This part closes one long side of a welded steel base, and a forklift lifts the 400 kg station by it and its opposite partner. Measure x from the base's front face, y inward from its outer side and z from the floor. A front plate fills x = 0 to 8, a rear beam starts at x = 1300, and the deck's edge lies at y = 130 with its top at z = 135. Fork tunnels run from x = 300 to 595 and from 745 to 1045; the forks are 160 × 60 mm and may enter 15 mm off the floor. Levelling feet stand at y = 51, x = 53 and 1255, and an 8 mm hexagon key must reach them from above. The hall is dry, its floor is uneven, and 150 are needed a year.

The rail has to close the side, meet the deck and bear on the forks, so I bend one sheet to an angle with outer legs of 130 mm. Laser cutting and a single bend need no special tool. It is 6 mm S235 with an inside radius of 8 mm, 1292 mm long between front plate and beam, and its lower edge stays 5 mm off the floor.

The tunnels are notches, open below and up to z = 90, which leaves 15 mm over a fork that enters high. Above them 45 mm of web remains, stiffened by the top leg. With a quarter of the weight, 981 N, in the middle of the 300 mm notch, the moment is 74 N m and the lower edge sees about 22 MPa. If two notches took everything it would be 44 MPa. The notch corners have a radius of 4 mm.

Two 11 mm holes in the top leg pass the key, which is 9.2 mm across its corners. The rail is welded in and powder coated with the base.

The part in CadQuery (millimetres):

```python
"""Near rail. x and z run as in the brief, but y = 0 is the middle of the base: the rail's outer side lies at y = -500, and +y points inward."""

import cadquery as cq

FLOOR_GAP = 5
DECK_Z = 135
BASE_LENGTH, BASE_WIDTH = 1300, 1000
DECK_WIDTH = 740
RAIL_T, RAIL_BEND = 6, 8
FRONT_T = 8
TUNNELS, TUNNEL_Z = ((300, 595), (745, 1045)), 90  # fork tunnels, from x to x
PAD = 90
PAD_KEY_HOLE = 11

PAD_SPOTS = [(x, -(BASE_WIDTH / 2 - RAIL_T - PAD / 2)) for x in (FRONT_T + PAD / 2, BASE_LENGTH - PAD / 2)]

outer_y, inner_y = -BASE_WIDTH / 2, -DECK_WIDTH / 2
middle_x = (FRONT_T + BASE_LENGTH) / 2

rail = (
    cq.Workplane("YZ")
    .workplane(offset=FRONT_T)
    .polyline([
        (inner_y, DECK_Z),
        (outer_y, DECK_Z),
        (outer_y, FLOOR_GAP),
        (outer_y + RAIL_T, FLOOR_GAP),
        (outer_y + RAIL_T, DECK_Z - RAIL_T),
        (inner_y, DECK_Z - RAIL_T),
    ])
    .close()
    .extrude(BASE_LENGTH - FRONT_T)
    .edges(cq.selectors.NearestToPointSelector((middle_x, outer_y, DECK_Z)))
    .fillet(RAIL_BEND + RAIL_T)
    .edges(cq.selectors.NearestToPointSelector((middle_x, outer_y + RAIL_T, DECK_Z - RAIL_T)))
    .fillet(RAIL_BEND)
)

for start, end in TUNNELS:
    tunnel = (
        cq.Workplane("XZ")
        .center((start + end) / 2, TUNNEL_Z / 2)
        .rect(end - start, TUNNEL_Z)
        .extrude(BASE_WIDTH)
        .edges("|Y and >Z")
        .fillet(4)
    )
    rail = rail.cut(tunnel)

rail = (
    rail.faces(">Z")
    .workplane(origin=(0, 0, DECK_Z))
    .pushPoints(PAD_SPOTS)
    .hole(PAD_KEY_HOLE, RAIL_T)
)

result = rail
```
